Hands must not reach a scissor lift from the right side at any height. A guard hangs from the platform and moves with it. Heights are below the pallet's face, lengths from the middle.

- It hangs under a side rail, 25 down, by M4 screws 288 from the centre line, at 180 and 540 either side.
- A fixed wall's lip, 280 from the centre line, ends 697 above the floor. The pallet's face moves between 750 and 1030 above the floor.
- A frame tube inside reaches 265 from the centre line; the deck is at 409.
- A fixed 16 mm shaft crosses 545 behind the middle, 552 above the floor.
- A stay takes four M4 screws, at 405 behind (77, 102 and 127 down) and 503 behind (113 down).
- At mid-lift the centre pivot, 5 ahead and 190 down, must show through a clear pane.
- A sensor lead passes 530 ahead, 38 down.
- 120 a year.

The guard has to reach the lip when the platform is highest: 1030 - 697 = 333 below the pallet's face. At the lowest point its edge is then at 417, still 8 above the deck.

It is one sheet of 1.5 mm DC01, cut by laser and bent once. The top flange, 28 wide, screws under the rail. The upright face lies at 270.5 to 272, which passes the frame tube by 5.5 and the lip by 8. The length is 1196.

The shaft stays where it is as the sheet comes down, so a slot 20 wide runs up 147 from the lower edge. It ends 4 mm above the shaft at the lowest stop.

A window of 170 x 148, from 90 to 238 down, shows the pivot at mid-lift. Four M4 clinch nuts around it hold the pane, because sheet this thin can't hold a thread. A 13 mm hole takes the lead's grommet.

The part in FreeCAD (millimetres):

```python
"""Right skirt."""

import math

import FreeCAD as App
import Part
from FreeCAD import Vector

UP = Vector(0, 0, 1)
RIGHT = Vector(1, 0, 0)
REAR = Vector(0, 1, 0)

CLEARANCE = {3: 3.4, 4: 4.5, 5: 5.5, 6: 6.6, 8: 9, 10: 11, 12: 13.5}
CLINCH = {4: (5.4, 7.9, 2), 5: (6.4, 8.7, 2), 6: (8.75, 11, 4)}  # self-clinching nuts: hole, body, height
LIGHT_T = 1.5
DECK_Z, DECK_T = 405, 4
DECK_TOP = DECK_Z + DECK_T
BEAM_H = 100
BEAM_TOP = DECK_TOP + BEAM_H
KEYHOLE_Y = 545
SMALL_HOLE = 13
WELL_TOP = 697
LOWERED = 765
STROKE = 250
OVERTRAVEL = 15
BOTTOM, TOP = LOWERED - OVERTRAVEL, LOWERED + STROKE + OVERTRAVEL  # on the stops
PLATFORM_X = 272
PALLET_RAIL = (100, 25)
SKIRT_Y, SKIRT_DEPTH, SKIRT_WINDOW = 600, 238, (170, 148)
SIDE_SKIRT_DEPTH = TOP - WELL_TOP
WINDOW_PLACE = Vector(PLATFORM_X, 0, SKIRT_WINDOW[1] / 2 - SKIRT_DEPTH)
PANE_SCREWS = [Vector(0, y, z) for y in (-100, 100) for z in (-43, 43)]
STAY_SPOTS = [(405, -77), (405, -102), (405, -127), (503, -113)]
SIDE_SKIRT_SCREWS = [Vector(288, y, -PALLET_RAIL[1] - LIGHT_T) for y in (-540, -180, 180, 540)]
TRIP_LEAD = Vector(PLATFORM_X, -530, -38)
BASE_T = 12
BASE_TOP = BEAM_TOP + BASE_T
ROLLER_D = 62
LOW_Z = BASE_TOP + ROLLER_D / 2
PROP_Y = KEYHOLE_Y
PROP_SLOT = 20


def folded(x, top, width, depth, y, t, r):
    """The section of a bent sheet, t thick, with inner radius r and its outer corner at x, top."""
    def point(dx, dz):
        return Vector(x + dx, y, top + dz)

    c = r + t  # both bend radii share this centre
    k = math.sqrt(0.5)
    return Part.Face(Part.Wire([
        Part.LineSegment(point(width, 0), point(c, 0)).toShape(),
        Part.Arc(point(c, 0), point(c - c * k, -c + c * k), point(0, -c)).toShape(),
        Part.LineSegment(point(0, -c), point(0, -depth)).toShape(),
        Part.LineSegment(point(0, -depth), point(t, -depth)).toShape(),
        Part.LineSegment(point(t, -depth), point(t, -c)).toShape(),
        Part.Arc(point(t, -c), point(c - r * k, -c + r * k), point(c, -t)).toShape(),
        Part.LineSegment(point(c, -t), point(width, -t)).toShape(),
        Part.LineSegment(point(width, -t), point(width, 0)).toShape(),
    ]))


def drill(d, places, way):
    """Holes through the sheet, whose inner face is at each place and outer face lies along way."""
    return [Part.makeCylinder(d / 2, LIGHT_T + 2, p - way, way) for p in places]


def window(size, r, place):
    """An opening with round corners."""
    box = Part.makeBox(LIGHT_T + 2, size[0], size[1],
                       place - Vector(LIGHT_T + 1, size[0] / 2, size[1] / 2))
    corners = [e for e in box.Edges if e.BoundBox.YLength < 0.01 and e.BoundBox.ZLength < 0.01]
    return box.makeFillet(r, corners)


def slot(width, rise, place):
    """A slot with a round top, open at the lower edge; its arc is centred rise above place."""
    r = width / 2
    start = place - RIGHT * (LIGHT_T + 1)
    a = start - REAR * r - UP
    b = start - REAR * r + UP * rise
    c = start + REAR * r + UP * rise
    d = start + REAR * r - UP
    face = Part.Face(Part.Wire([
        Part.LineSegment(a, b).toShape(),
        Part.Arc(b, start + UP * (rise + r), c).toShape(),
        Part.LineSegment(c, d).toShape(),
        Part.LineSegment(d, a).toShape(),
    ]))
    return face.extrude(RIGHT * (LIGHT_T + 2))


slotted = True

x, top = PLATFORM_X - LIGHT_T, -PALLET_RAIL[1]
section = folded(x, top, 28, SIDE_SKIRT_DEPTH + top, -(SKIRT_Y - 2), LIGHT_T, LIGHT_T)
skirt = section.extrude(REAR * (2 * (SKIRT_Y - 2)))

cuts = [window(SKIRT_WINDOW, 25, WINDOW_PLACE)]
cuts += drill(CLINCH[4][0], [WINDOW_PLACE + p for p in PANE_SCREWS], -RIGHT)
cuts += drill(CLEARANCE[4], SIDE_SKIRT_SCREWS, UP)
cuts += drill(CLEARANCE[4], [Vector(PLATFORM_X, y, z) for y, z in STAY_SPOTS], -RIGHT)
cuts += drill(SMALL_HOLE, [TRIP_LEAD], -RIGHT)
if slotted:  # for the fixed 16 mm shaft
    cuts.append(slot(PROP_SLOT, SIDE_SKIRT_DEPTH + LOW_Z - BOTTOM + 2,
                     Vector(PLATFORM_X, PROP_Y, -SIDE_SKIRT_DEPTH)))

result = skirt.cut(cuts).removeSplitter()
Part.show(result)
```
